The drain neck under a drone's spray tank is closed by a screw cap that also carries the suction fitting. Seal the cap to the neck.

The neck's end is a flat ring, 40 mm outside and 35 mm inside, in moulded polyethylene that isn't perfectly even. The cap's flat floor is 40.6 mm across. Screwed home by hand, the cap leaves 2 mm between its floor and the neck; its thread has a pitch of 4 mm. A 13 mm port in the middle of the floor must stay open. The seal should stay in the cap when the cap is taken off over grass.

It holds 0.24 m of liquid, and the pump draws through it. Pesticides touch it all the time. 2,000 a year.

The neck's end is uneven, so the seal must be soft. I cut a flat ring from 2.5 mm FKM sheet, in a soft grade of about 60 Shore A, on a steel-rule die, which needs no mould.

Closed to 2 mm, the ring is squeezed by a fifth of its thickness. On a 4 mm pitch that takes an eighth of a turn, which a hand can manage.

The outside is 41.1 mm, 0.5 mm more than the cap's floor, so the ring is pressed in and stays there when the cap comes off. The inside is 30 mm. That reaches 2.5 mm further in than the neck's end, so the ring still covers it if it sits a little off centre, and it stays well clear of the 13 mm port.

The sheet is FKM because of the pesticides. Many are sold dissolved in aromatic solvents such as xylene, which FKM withstands. Silicone is soft enough too, but these solvents swell and weaken it, and then the neck can drip or the pump can draw air.

The model, in CadQuery:

```python
"""Outlet gasket."""

import cadquery as cq

OUTLET_D = 40
GASKET_FREE = 2.5  # FKM sheet, about 60 Shore A
OUTLET_GASKET = (OUTLET_D + 1.1, OUTLET_D - 10)


def ring(outer, inner, z0, z1):
    return (
        cq.Workplane("XY", origin=(0, 0, z0))
        .circle(outer / 2)
        .circle(inner / 2)
        .extrude(z1 - z0)
    )


result = ring(*OUTLET_GASKET, -GASKET_FREE, 0)
```
